Please design the pressure body of a pneumatic pallet stopper, 6,000 a year. Heights are from its closed lower end.

- A piston with a 50 mm seal slides inside; its bumper lands at 5 mm. A 28.5 mm spring stands at 3.5 mm.
- The cover screws in with M52 × 1 and seats on the open end, at 74 mm. Its O-ring seals in the 50 mm bore at 54 mm. An M4 × 10 screw from the port side locks it at 59.5 mm.
- Air enters the chambers at 8 and 49.5 mm, from R1/8 fittings on one side. The passing piston seal is 50.6 mm across when free.
- M6 cap screws on a 50 mm square hold it from either end, heads sunk.
- A sister version carries round 4 mm switches along the sides.

Proof pressure is 1.5 MPa. Pallets strike the rod with 3,125 N sideways at 117 mm. Room is 72 × 80 mm.

The section is constant apart from holes, so I extrude it solid in 6063-T6, saw it and bore it blind. That saves a bottom cap and its seal. The bore is left plain here; hard anodising would slow its wear under the seal.

The bore leaves 4 mm to the flat faces. Bolt lobes of 7 mm radius, centred on the screws, leave 1.5 mm round the 11 mm counterbores. An Rc1/8 port doesn't fit into 4 mm, so a rib stands 10 mm out from one face. Behind the port drillings 1.7 mm of wall remains, or 1.2 mm at the upper one.

That upper passage opens into a 51 mm relief with 30 degree ramps, so its edge never touches the 50.6 mm seal on the way in. Eight grooves, 4.2 mm round inside, come free with the die and take the sister version's switches.

The floor is 5 mm, and 3.5 mm under the spring. At proof that gives 0.75 × 1.5 × 25²/3.5² = 57 MPa, which 6063-T6 carries.

The model, in CadQuery:

```python
"""Cylinder tube."""

import math
import cadquery as cq

bore_d = 50
stroke = 20
edge_break = 0.3
lead_in = 0.5
seal_lead_angle = 30
tube_l = 54 + stroke
body_w = 64
face_w = 58
lobe_from = 19
lobe_r = 7
rib_w = 19
rib_h = 7
rib_flare = 7
rib_root_r = 1
die_r = 0.4
rib_y = -(body_w / 2 + rib_h)
switch_pitch = 29
switch_mouth = 3
switch_d = 4.2  # the extrusion is shared with the magnet version, whose 4 mm switches go here; in this one the grooves stay empty
switch_depth = 2.6
bolt_pitch = 50
bolt_d = 6.6
cbore_d = 11
cbore_depth = 8
port_d = 9.728
port_mouth_d = 10.5
port_thread_l = 10.8  # brings the tap to its gauge plane
port_drill_d = 8.4
port_drill_l = port_thread_l + 1.5
passage_d = 3.5
port_zs = (8, tube_l - 24.5)
lock_d = 4
lock_mouth_d = 4.6
lock_z = tube_l - 14.5
floor_t = 5
spring_seat_d = 29.5
spring_seat_depth = 1.5
cover_thread_d = 52  # M52x1 holds over 8 mm; it strips at about 75 kN, 25 times the proof load
tube_thread_l = 12
tube_relief_d = 52.4
tube_relief_l = 3.5
tube_mouth_d = 52.6
port_relief_d = 51  # keeps the upper passage's edge off the piston seal on its way in
port_relief_w = passage_d + 0.5
port_ramp_l = (port_relief_d - bore_d) / 2 / math.tan(math.radians(seal_lead_angle))
tube_relief_z = tube_l - tube_thread_l - tube_relief_l
bore_top_z = tube_relief_z - (tube_relief_d - bore_d) / 2 / math.tan(math.radians(seal_lead_angle))
spring_z = floor_t - spring_seat_depth


def half_section(*corners):
    """A sketch to revolve about Z, from (diameter, z) corners."""
    return cq.Workplane("XZ").polyline([(d / 2, z) for d, z in corners]).close()


def tube_extrusion():
    """The extrusion: a square with four bolt lobes, the port rib and eight switch grooves."""
    face, outer = face_w / 2, body_w / 2
    flank_end = lobe_from + outer - face
    rib_root = rib_w / 2 + (-rib_y - face) * math.tan(math.radians(rib_flare))

    lobe = (
        cq.Workplane("XY")
        .polyline([(face, lobe_from), (outer, flank_end), (outer, outer), (flank_end, outer), (lobe_from, face)])
        .close()
        .extrude(tube_l)
    )
    rib = (
        cq.Workplane("XY")
        .polyline([(-rib_root, -face), (-rib_w / 2, rib_y), (rib_w / 2, rib_y), (rib_root, -face)])
        .close()
        .extrude(tube_l)
    )
    grooves = (
        cq.Workplane("XY")
        .center(face - switch_depth, 0)
        .rarray(1, switch_pitch, 1, 2)
        .circle(switch_d / 2)
        .extrude(tube_l)
        .rarray(1, switch_pitch, 1, 2)
        .box(switch_depth, switch_mouth, tube_l, centered=(False, True, False))
    )

    body = cq.Workplane("XY").rect(face_w, face_w).extrude(tube_l).union(rib)
    for angle in (0, 90, 180, 270):
        body = body.union(lobe.rotate((0, 0, 0), (0, 0, 1), angle))
    for angle in (0, 90, 180, 270):
        body = body.cut(grooves.rotate((0, 0, 0), (0, 0, 1), angle))

    def is_corner(edge):
        c = edge.Center()
        return math.isclose(abs(c.x), outer, abs_tol=1e-4) and math.isclose(abs(c.y), outer, abs_tol=1e-4)

    def is_root(edge):
        c = edge.Center()
        return math.isclose(abs(c.x), rib_root, abs_tol=1e-4) and math.isclose(c.y, -face, abs_tol=1e-4)

    return (
        body
        .edges("|Z").filter(lambda e: not is_corner(e) and not is_root(e)).fillet(die_r)
        .edges("|Z").filter(is_corner).fillet(lobe_r)
        .edges("|Z").filter(is_root).fillet(rib_root_r)
    )


relief_low, relief_high = port_zs[1] - port_relief_w / 2, port_zs[1] + port_relief_w / 2

# Blind bore with the spring's seat, seal lead-in, thread relief and cover thread
bore = half_section(
    (0, spring_z), (spring_seat_d, spring_z), (spring_seat_d, floor_t - lead_in), (spring_seat_d + 2 * lead_in, floor_t),
    (bore_d, floor_t), (bore_d, bore_top_z), (tube_relief_d, tube_relief_z), (tube_relief_d, tube_l - tube_thread_l),
    (cover_thread_d, tube_l - tube_thread_l), (cover_thread_d, tube_l - (tube_mouth_d - cover_thread_d) / 2),
    (tube_mouth_d, tube_l), (0, tube_l),
).revolve(360, (0, 0, 0), (0, 1, 0))

# Relief at the upper air passage, with a ramp at each side
port_relief = half_section(
    (0, relief_low - port_ramp_l), (bore_d, relief_low - port_ramp_l), (port_relief_d, relief_low),
    (port_relief_d, relief_high), (bore_d, relief_high + port_ramp_l), (0, relief_high + port_ramp_l),
).revolve(360, (0, 0, 0), (0, 1, 0))

tube = tube_extrusion().cut(bore).cut(port_relief)

# Mounting holes, counterbored at both ends
for end in (cq.Workplane("XY", origin=(0, 0, tube_l)), cq.Workplane("YX")):
    tube = (
        tube.copyWorkplane(end)
        .rarray(bolt_pitch, bolt_pitch, 2, 2)
        .cboreHole(bolt_d, cbore_d, cbore_depth, depth=tube_l)
        .rarray(bolt_pitch, bolt_pitch, 2, 2)
        .cskHole(cbore_d, cbore_d + 2 * edge_break, 90, depth=cbore_depth)
    )

# Ports, and their passages into the bore
port_places = [(0, z) for z in port_zs]
tube = (
    tube.copyWorkplane(cq.Workplane("XZ", origin=(0, rib_y, 0)))
    .pushPoints(port_places)
    .cskHole(port_d, port_mouth_d, 90, depth=port_thread_l)
    .pushPoints(port_places)
    .hole(port_drill_d, depth=port_drill_l)
    .pushPoints(port_places)
    .hole(passage_d, depth=-rib_y)
    # Set screw hole, outside the sealed room
    .pushPoints([(0, lock_z)])
    .cskHole(lock_d, lock_mouth_d, 90, depth=-rib_y)
)

result = tube
```
